Design the piece that holds four terminals, three phases and earth, in a plug's spigot. z = 0 is the plane of the pins' shoulders, which rest on bosses; z runs toward the cable.

- Pin barrels, 14 mm long, at radius 10.75 mm: Ø9.5 at 150°, Ø7.9 at 60°, 240° and 330°. Their 3.6 mm wire bores open rearward at radius 9.75 mm.
- Each barrel has an M3.5 screw pointing outward at z 10.2, with a 6 mm slotted head. The pins must not turn while it is tightened.
- Spigot: bore Ø40 at z 0, Ø40.2 at its end, z 7. It has two windows, 7 mm wide, from z 2.5 to 4.5, at 90° and 270°.
- Housing: a step at z 16.2, Ø37.6 to Ø40.2.
- The pins push rearward with 150 N together.
- Self-extinguishing; fitted from behind without tools; 50,000 a year.

The spigot's windows invite a snap fit, so this is one flame-retardant PA6 moulding with two hooks and a straight pull.

Four cells fit the barrels with 0.05 mm of radial play at the end wall, where their own walls are 1.4 mm thick. Each opens outward into a 6.2 mm slot. The slot holds the screw's head, so the pin cannot turn, and it guides the driver.

A 2 mm end wall takes the pins' thrust. Its Ø4.4 wire holes are countersunk to lead the strands in.

Each hook is about 1.9 mm thick at its root and ends in a barb 6.8 mm wide that catches 0.8 mm of the window's edge. At 75 N that is 14 MPa. Going in, the hook bends 0.8 mm over about 10 mm: 1.5 x 1.9 x 0.8 / 10² = 2.3 percent strain, once.

The barbs have 0.2 mm of play in the windows, and the carrier ends 0.2 mm short of the housing's step. Under thrust both stop it together.

CAD program (CadQuery, mm):

```python
"""Contact carrier."""

from math import cos, radians, sin, tan
import cadquery as cq

DRAFT = 0.6
PLAY = 0.2
SHROUD_L = 37
PIN_CIRCLE_R = 21.5 / 2
EARTH_ANGLE = 150
POLE_ANGLES = [EARTH_ANGLE + 90 * k for k in range(4)]
SPIGOT_BORE_R = 20.1
CATCH_AT, CATCH_L, CATCH = 51.5, 2, 0.8  # windows in the spigot for the hooks; they end 51.5 from the plug's mouth, which is BOSS_END before z = 0
GUIDE_L = 10
PIN_PLAY = 0.05
BOSS_END = SHROUD_L + GUIDE_L
PHASE_BARREL_R, EARTH_BARREL_R = 3.95, 4.75
TERMINAL_L = 14
WIRE_D = 3.6
WIRE_OFFSET = 1  # away from the screw, for a full diameter of thread
HEAD_D = 6
CARRIER_R, CARRIER_L, CELL_T = SPIGOT_BORE_R - 0.1, 16, 1.4
HOOK_W, HOOK_T, HOOK_ANGLE = 7, 2, 90
BARB_AT = CATCH_AT - BOSS_END - PLAY


def polar(r, angle):
    return r * cos(radians(angle)), r * sin(radians(angle))


def sector(*corners, arc):
    """An outline of (r, z) corners revolved through arc, centred on +x."""
    return (
        cq.Workplane("XZ")
        .polyline(corners)
        .close()
        .revolve(arc, (0, 0), (0, 1))
        .rotate((0, 0, 0), (0, 0, 1), -arc / 2)
    )


def carrier_envelope():
    """The drafted drum that the carrier's walls end on; it centres the carrier in the spigot."""
    return sector((0, 0), (CARRIER_R - 0.05, 0), (CARRIER_R, BARB_AT), (CARRIER_R - 0.15, CARRIER_L), (0, CARRIER_L), arc=360)


def inside():
    """A workplane on the inner face of the end wall."""
    return cq.Workplane("XY", origin=(0, 0, TERMINAL_L))


def cells(wall, taper):
    """Four cells, each a barrel with a slot that runs outward from it."""
    body = (
        inside()
        .polarArray(PIN_CIRCLE_R, EARTH_ANGLE, 360, 4)
        .rect(CARRIER_R, slot + 2 * wall, centered=(False, True))
        .extrude(-TERMINAL_L, taper=taper)
    )
    for angle in POLE_ANGLES:
        r = (EARTH_BARREL_R if angle == EARTH_ANGLE else PHASE_BARREL_R) + PIN_PLAY + wall
        barrel = cq.Solid.makeCone(
            r - TERMINAL_L * tan(radians(taper)), r, TERMINAL_L, cq.Vector(*polar(PIN_CIRCLE_R, angle), 0)
        )
        body = body.union(cq.Workplane(obj=barrel))
    return body


slot = HEAD_D + PLAY
barb_r, tip = SPIGOT_BORE_R + CATCH, BARB_AT - CATCH_L + PLAY
hook = sector(
    (CARRIER_R - 1.3, tip), (CARRIER_R - 0.1, tip), (barb_r, BARB_AT - 0.4), (barb_r, BARB_AT), (CARRIER_R, BARB_AT),
    (CARRIER_R - 0.15, CARRIER_L), (CARRIER_R - 0.15 - HOOK_T, CARRIER_L), arc=90,
).intersect(inside().rect(3 * CARRIER_R, HOOK_W).extrude(-TERMINAL_L, taper=DRAFT))

carrier = inside().circle(CARRIER_R).extrude(CARRIER_L - TERMINAL_L)  # end wall
# four cells, each with a slot that holds the screw's head and guides the driver
carrier = carrier.union(cells(CELL_T, DRAFT)).cut(cells(0, -DRAFT))
carrier = carrier.intersect(carrier_envelope())
for angle in (HOOK_ANGLE, HOOK_ANGLE + 180):
    carrier = carrier.union(hook.rotate((0, 0, 0), (0, 0, 1), angle))
carrier = (
    carrier.copyWorkplane(cq.Workplane("XY", origin=(0, 0, CARRIER_L)))
    .polarArray(PIN_CIRCLE_R - WIRE_OFFSET, EARTH_ANGLE, 360, 4)
    .cskHole(WIRE_D + 0.8, WIRE_D + 2.8, 82, CARRIER_L - TERMINAL_L)
)

result = carrier
```
